This housing holds the zoom camera of a drone's gimbal, and tilts with it. The datum is the point where the gimbal's axes meet: x right, y rearward, z up. Tilt is about x.

- Tilt motor: its output face is at x -19, with a 6 mm cable bore and three M2.5 threads on a 16 mm circle, one straight up. Peak torque 0.25 N m. Its screws are driven from inside, along x.
- Camera: 190 g, a 42 mm cube with a 40 mm lens, axis at x 11, z 0. It is screwed to a rear lid at y 33, and its lens ends at y -44.
- The lid is 2.5 mm thick and bedded on a film of sealant. It has two 2.9 mm tapping screws at x 11, z ±25.5.
- A round window, 47 mm across, is bonded in front.
- It tilts 60 degrees up and 110 down, and rolls with the yoke about y, 45 degrees either way. The yoke is 49 mm behind the axis, the arm 65 mm above it; the arm doesn't roll.
- Rain, IP65. 200 a year.

A thin box with bosses, a window seat and holes on four sides would need a costly mould. At 200 a year I sinter it in PA12, which needs no tool and no draft. It is printed with its open back up.

The walls are 2.5 mm and the section 60 mm square, centred on the camera, so its left wall lies on the motor's face. Bevelled corners save material.

A 52 mm collar in front holds the window in a recess 4 mm deep, clear of the lens. From the tilt axis the collar's edge is 56 mm away, so at 60 degrees up it stays under the arm. Rolled some 41 degrees as well, a front corner of the case rises to 61.5 mm, 3.5 mm below the arm. At 110 down the case reaches back to y 43, but its rear edges swing wider: about 40 degrees from level, the lid's edge and screws pass y 47, 2 mm short of the yoke.

The motor's screws sit behind the left wall. A 22 mm hole opposite lets the driver through, and a rubber plug closes it. The lid's screws bite into bosses 12 mm long.

The 6 mm cable bore leads into the motor's hollow shaft, which is open to the rain at its far end, and the lead is only 3 mm thick. Left open, the gap of 1.5 mm round the lead would let rain in to the camera, and the case would miss IP65. So a sealing grommet for a 3 mm lead in a 6 mm hole, 2.5 mm long and with a flange of 9 mm, goes into the bore from inside, between the heads of the motor's screws, which leave 11.5 mm free. The three screws are set in sealant, as their holes lead in too. The grommet grips the lead, so it is fitted with the case 25 degrees down, midway in its tilt; the lead then twists no more than 85 degrees either way.

CAD program (CadQuery, mm):

```python
"""Camera case."""

import math
import cadquery as cq

CLEAR = {2.5: 2.9, 3: 3.4, 4: 4.5, 5: 5.5, 6: 6.6}
GIMBAL_CIRCLE = 16
GIMBAL_BORE = 6
CAMERA, CAMERA_CORNER, CAMERA_X, CAMERA_FRONT, CAMERA_BACK, CAMERA_WALL, LID_SCREW_Z = 60, 11, 11, -44, 33, 2.5, 25.5
TILT_X = CAMERA_X - CAMERA / 2


def polar(r, angle):
    return r * math.cos(math.radians(angle)), r * math.sin(math.radians(angle))


def ring_of(d, count=4, start=45):
    return [polar(d / 2, start + 360 * k / count) for k in range(count)]


GIMBAL_HOLES = ring_of(GIMBAL_CIRCLE, 3, 90)


def motor_seat(face_x, depth):
    """Screw holes and the cable hole for a gimbal motor that stands on the -x side of face_x."""
    face = cq.Workplane("YZ", origin=(face_x, 0, 0))
    bore = face.circle(GIMBAL_BORE / 2).extrude(depth)
    screws = face.pushPoints(GIMBAL_HOLES).circle(CLEAR[2.5] / 2).extrude(depth)
    return bore.union(screws)


def camera_section(inset):
    return (
        cq.Sketch()
        .rect(CAMERA - 2 * inset, CAMERA - 2 * inset)
        .vertices()
        .chamfer(CAMERA_CORNER - 0.6 * inset)
        .reset()
        .vertices()
        .fillet(6 - inset)
        .reset()
    )


def make_camera_case():
    # both planes look forward, along -y
    back = cq.Workplane("XZ", origin=(CAMERA_X, CAMERA_BACK, 0))
    front = cq.Workplane("XZ", origin=(CAMERA_X, CAMERA_FRONT, 0))
    nose = front.workplane(offset=6)
    lid_screws = [(0, LID_SCREW_Z), (0, -LID_SCREW_Z)]

    case = (
        back.placeSketch(camera_section(0))
        .extrude(CAMERA_BACK - CAMERA_FRONT)
        .faces("<Y")
        .edges()
        .chamfer(1.5)
    )
    case = case.union(front.circle(52 / 2).extrude(6))
    case = case.cut(
        back.placeSketch(camera_section(CAMERA_WALL)).extrude(CAMERA_BACK - CAMERA_FRONT - CAMERA_WALL)
    )
    case = case.cut(nose.circle(42 / 2).extrude(-12))
    case = case.cut(nose.circle(47.4 / 2).extrude(-4))
    # dimples in the corners of the front
    case = case.cut(front.pushPoints(ring_of(60)).circle(3.5 / 2).extrude(-1))
    case = case.union(back.pushPoints(lid_screws).circle(6.5 / 2).extrude(12))
    case = case.cut(back.pushPoints(lid_screws).circle(2.2 / 2).extrude(9))
    case = case.cut(motor_seat(TILT_X, CAMERA_WALL))  # a grommet seals the cable bore, and sealant the screws
    # the driver reaches the tilt motor's screws through it
    access = cq.Workplane("YZ", origin=(CAMERA_X + CAMERA / 2, 0, 0)).circle(22 / 2).extrude(-CAMERA_WALL)
    return case.cut(access)


result = make_camera_case()
```
